Pallets are pushed along a steel box beam until they meet this part, which sets their place beside a palletizing robot. The beam's side face is 120 mm high, from 50 to 170 mm above the floor, with 8 mm corner radii. A pallet truck may push with 2 kN, in the worst case on the part's outer edge. A sensor with an M18 × 1 body, 70 mm long, must look at the pallet from behind the stop, 110 mm above the floor and 50 mm out from the beam. A levelling spindle stands 60 mm behind the face that the pallets meet and 60 mm out, up to 85 mm high. Trucks and shoes will knock it. The line needs 600 a year, for left and right.

For the stop itself, a flat plate welded on edge to the beam is enough; whether the beam's wall bears the push is to be tested. It is 100 mm high, so it sits on the 104 mm of flat between the beam's corner radii, and it reaches out 90 mm.

At 10 mm thick its section at the weld is 100 × 10² / 6 = 1,667 mm³. With 2 kN on the outer edge that gives 2,000 × 90 / 1,667 = 108 N/mm², under half the yield of S235. At 6 mm it would be 300 N/mm² and the stop would bend.

The same thickness holds the sensor: an M18 × 1 thread through the plate gives ten turns, so no bracket is needed. The hole is in the middle of the height, so the plate fits left or right, and the sensor passes 16 mm over the spindle. Both outer corners have a 15 mm radius for the sake of shins. The blank is laser-cut and tumbled.

CAD program (FreeCAD, mm):

```python
"""Pallet stop, lying on the face that the pallets meet: x runs out from the beam, y = 0 is 110 mm above the floor."""

import FreeCAD as App
import Part
from FreeCAD import Vector

STOP_L = 90
STOP_H = 100
STOP_T = 10
STOP_SENSOR = 50
SENSOR = 18

piece = Part.makeBox(STOP_L, STOP_H, STOP_T, Vector(0, -STOP_H / 2, 0))
corners = [
    e for e in piece.Edges
    if abs(e.CenterOfMass.x - STOP_L) < 0.01 and abs(e.CenterOfMass.z - STOP_T / 2) < 0.01
]
piece = piece.makeFillet(15, corners)

hole = Part.makeCylinder(SENSOR / 2, STOP_T + 1, Vector(STOP_SENSOR, 0, -0.5))
piece = piece.cut(hole)

result = piece
Part.show(result)
```
